- Front housing of a drone's camera. It tilts between the arms of a fork; IP54; 100 a year.
- Datum: middle of the tilt axis (x); y to the rear, z up.
- Fork: inner faces at x ±46, arms 16 wide running to the rear. Travel: 90° down, 30° up, with a stop about 15° beyond each end.
- Tilt motor: 44 mm across, from x 26 to 46; the camera bolts to its inner face by three M2.5 on a 19 mm circle, and its cable comes through the motor's 8 mm hollow shaft. An M4 screw and a bearing, inner ring 6.9 mm outside, hold the other side.
- Looking forward (x, z): zoom block 36 x 36 x 70 with an M2.5 thread underneath at y 0, lens 37, at (−15, −16); rangefinder lens 17 at (−14, 20); thermal core with a 20 x 42 x 1 window at (21, 2).
- Controller board: 38 x 50 x 7, on top.
- Rear cover: 80 x 78, meets the shell at y 37; screws at (±22, 32) and (22, −32).
- Contents: about 0.2 kg.

Four units of different shapes and a motor have to share one small box, and 100 a year don't justify a mould. I print the shell in PA12 powder with the open end up. The four units go in from the rear.

The box is 80 x 78 mm with 2.2 mm walls. A hump on top, 10 mm high, makes room for the controller above the rangefinder, whose case reaches z 30.

The motor sits in a cup sunk into one side, so the fork can stay narrow. The cup's floor is 3 mm thick and takes the screws from inside. A driver reaches them through three 4.5 mm holes in the opposite wall, which are plugged afterwards.

On that side a stub with a threaded insert meets the bearing's inner ring. Round it runs a curved rib, 20 mm in radius and 4 mm wide. It reaches 5 mm into the fork arm's thickness, and its ends stop the tilt at 105° down and 45° up, so a hand can't tear the leads.

The zoom block stands on a 10 mm post with one screw. Raised rings surround two of the lenses.

The three lens holes are 0.4 mm wider than their lenses: 37.4, 17.4 and, for the thermal core, 14.4 mm. Sintered PA12 can stray by 0.3 mm, so a hole only 0.2 mm wider could come out 0.1 mm too small for its lens.

The shell has no gasket. For IP54, the rear seam and the gap round the zoom lens are filled with non-setting sealant at assembly.

CAD program (CadQuery, mm):

```python
"""Camera shell. The origin lies 10 mm behind the tilt axis, which is at y = -10, z = 0; the lenses face -y."""

import math
import cadquery as cq

TILT_RANGE, TILT_OVERRUN = (-90, 30), 15  # the tilt stops this far beyond its range, so that a hand can't tear the leads
TILT_STOP_R, TILT_STOP_T, TILT_STOP_BITE = 20, 4, 5  # a curved rib on the camera's side, whose ends meet the yoke
GM_D = 44
GM_H = 20
GM_PCD = 19
GM_BORE = 8
TILT_FACE = 46
TILT_Y = -10
YOKE_W = 16
CAMERA_X = 40
CAMERA_Z = 39
CAMERA_FRONT = -63
CAMERA_SEAM = 27
CAMERA_R = 11
CAMERA_WALL = 2.2
LENS_AT, LENS_D, LENS_RING_D, LENS_OUT = (-15, -16), 37, 44, 6
FINDER_AT, FINDER_D, THERMAL_AT, THERMAL_PANE = (-14, 20), 17, (21, 2), (20, 42)
CAMERA_SCREWS = [(-22, 32), (22, 32), (22, -32)]
CAMERA_DOTS = (60, 58)
ACCESS_D = 4.5  # plugged holes through which the driver reaches the tilt motor's screws
ZOOM_SIZE = 36
ZOOM_SCREW_Y = -10
HUMP_Y = -20
HUMP_H = 10
PILOT_HOLE = 2.2  # for 2.9 mm tapping screws in nylon
PRINTED_PLAY = 0.4  # of the lenses in their holes, since sintered PA12 can stray by 0.3


def sin(degrees):
    return math.sin(math.radians(degrees))


def cos(degrees):
    return math.cos(math.radians(degrees))


def pattern(size, centre=(0, 0)):
    """The four corners of a rectangular hole pattern."""
    return [(centre[0] + i * size[0] / 2, centre[1] + j * size[1] / 2) for j in (-1, 1) for i in (-1, 1)]


def ring(diameter, count, start=0):
    return [(diameter / 2 * cos(start + 360 * k / count), diameter / 2 * sin(start + 360 * k / count)) for k in range(count)]


def across(y):
    """A sketch plane square to y, whose coordinates are x and z. Its normal is -y."""
    return cq.Plane.named("XZ", (0, y, 0))


def rod(diameter, z0, z1, places=((0, 0),), plane="XY"):
    """Round bosses or holes from z0 to z1, at places in a plane."""
    return cq.Workplane(plane).workplane(offset=min(z0, z1)).pushPoints(places).circle(diameter / 2).extrude(abs(z1 - z0))


def camera_block(inset):
    return (
        cq.Workplane("XY")
        .box(2 * (CAMERA_X - inset), CAMERA_SEAM - CAMERA_FRONT - inset, 2 * (CAMERA_Z - inset))
        .translate((0, (CAMERA_SEAM + CAMERA_FRONT + inset) / 2, 0))
        .edges("|Y")
        .fillet(CAMERA_R - inset)
        .faces("<Y")
        .edges()
        .fillet(5 - inset)
    )


front, axis = across(CAMERA_FRONT), cq.Plane.named("YZ", (0, TILT_Y, 0))
motor_x, motor_screws = TILT_FACE - GM_H, ring(GM_PCD, 3, 60)
beyond = TILT_OVERRUN + math.degrees(math.asin((YOKE_W + TILT_STOP_T) / 2 / TILT_STOP_R))

# hump over the gimbal controller
hump = (
    cq.Workplane("XY", origin=(0, HUMP_Y, CAMERA_Z - 1))
    .placeSketch(
        cq.Sketch().rect(56, 72).vertices().fillet(7),
        cq.Sketch().rect(46, 62).vertices().fillet(7).moved(cq.Location(cq.Vector(0, 0, HUMP_H + 1))),
    )
    .loft()
)
# sunk panel
panel = cq.Workplane("XY", origin=(0, HUMP_Y, CAMERA_Z + HUMP_H)).rect(38, 54).extrude(-0.6).edges("|Z").fillet(4)
hump_room = cq.Workplane("XY", origin=(0, HUMP_Y, CAMERA_Z + HUMP_H - CAMERA_WALL)).rect(40, 54).extrude(-12)

shell = (
    camera_block(0)
    .union(hump)
    .cut(panel)
    .cut(rod(3, -0.6, 0, [at for at in pattern(CAMERA_DOTS) if math.dist(at, LENS_AT) > LENS_RING_D / 2 + 2], front))  # dimples in the corners
    .cut(camera_block(CAMERA_WALL))
    .cut(hump_room)
    .union(rod(10, 1 - CAMERA_Z, LENS_AT[1] - ZOOM_SIZE / 2, [(LENS_AT[0], ZOOM_SCREW_Y)]))  # carries the zoom block
    .cut(rod(2.8, -CAMERA_Z, 0, [(LENS_AT[0], ZOOM_SCREW_Y)]))
)

# lenses
pane = (
    cq.Workplane(front)
    .center(*THERMAL_AT)
    .rect(THERMAL_PANE[0] + 0.3, THERMAL_PANE[1] + 0.3)
    .extrude(-1)
    .edges("|Y")
    .fillet(4)
)
shell = (
    shell.union(rod(LENS_RING_D, -4, LENS_OUT, [LENS_AT], front).faces("<Y").edges().chamfer(1.5))
    .union(rod(FINDER_D + 4, -4, 1.5, [FINDER_AT], front))
    .cut(rod(LENS_D + PRINTED_PLAY, -5, LENS_OUT, [LENS_AT], front))
    .cut(rod(FINDER_D + PRINTED_PLAY, -5, 2, [FINDER_AT], front))
    .cut(rod(14 + PRINTED_PLAY, -5, 0, [THERMAL_AT], front))
    .cut(pane)
)

# tilt motor
shell = (
    shell.union(rod(GM_D + 6, motor_x - 3, CAMERA_X - 1, plane=axis))
    .cut(rod(GM_D + 2, motor_x, CAMERA_X, plane=axis))
    .cut(rod(GM_BORE, motor_x - 3, motor_x, plane=axis))
    .cut(rod(2.8, motor_x - 3, motor_x, motor_screws, axis))
)

# trunnion
shell = (
    shell.union(rod(11, -TILT_FACE + 1, -CAMERA_X + 5, plane=axis))
    .union(rod(6.9, -TILT_FACE, -CAMERA_X, plane=axis))
    .cut(rod(5, -TILT_FACE, -TILT_FACE + 6, plane=axis))
    .cut(rod(4.2, -TILT_FACE, -TILT_FACE + 9, plane=axis))
    .cut(rod(ACCESS_D, -CAMERA_X, -CAMERA_X + 3, motor_screws, axis))
)

# tilt stop
first, last = TILT_RANGE[1] + beyond, 360 + TILT_RANGE[0] - beyond
inner, outer = [
    [(r * cos(a), r * sin(a)) for a in (first, (first + last) / 2, last)]
    for r in (TILT_STOP_R - TILT_STOP_T / 2, TILT_STOP_R + TILT_STOP_T / 2)
]
tilt_stop = (
    cq.Workplane("YZ", origin=(-CAMERA_X, TILT_Y, 0))
    .moveTo(*inner[0])
    .threePointArc(inner[1], inner[2])
    .tangentArcPoint(outer[2], relative=False)
    .threePointArc(outer[1], outer[0])
    .tangentArcPoint(inner[0], relative=False)
    .close()
    .extrude(-(TILT_FACE - CAMERA_X + TILT_STOP_BITE))
)

screw_bosses = (
    cq.Workplane(across(CAMERA_SEAM))
    .pushPoints([(x, z + math.copysign(1.25, z)) for x, z in CAMERA_SCREWS])
    .rect(7, 9.5)
    .extrude(10)
    .edges("|Y")
    .fillet(2)
)
shell = (
    shell.union(tilt_stop)
    .union(screw_bosses)
    .cut(rod(PILOT_HOLE, 0, 10, CAMERA_SCREWS, across(CAMERA_SEAM)))
)

result = shell
```
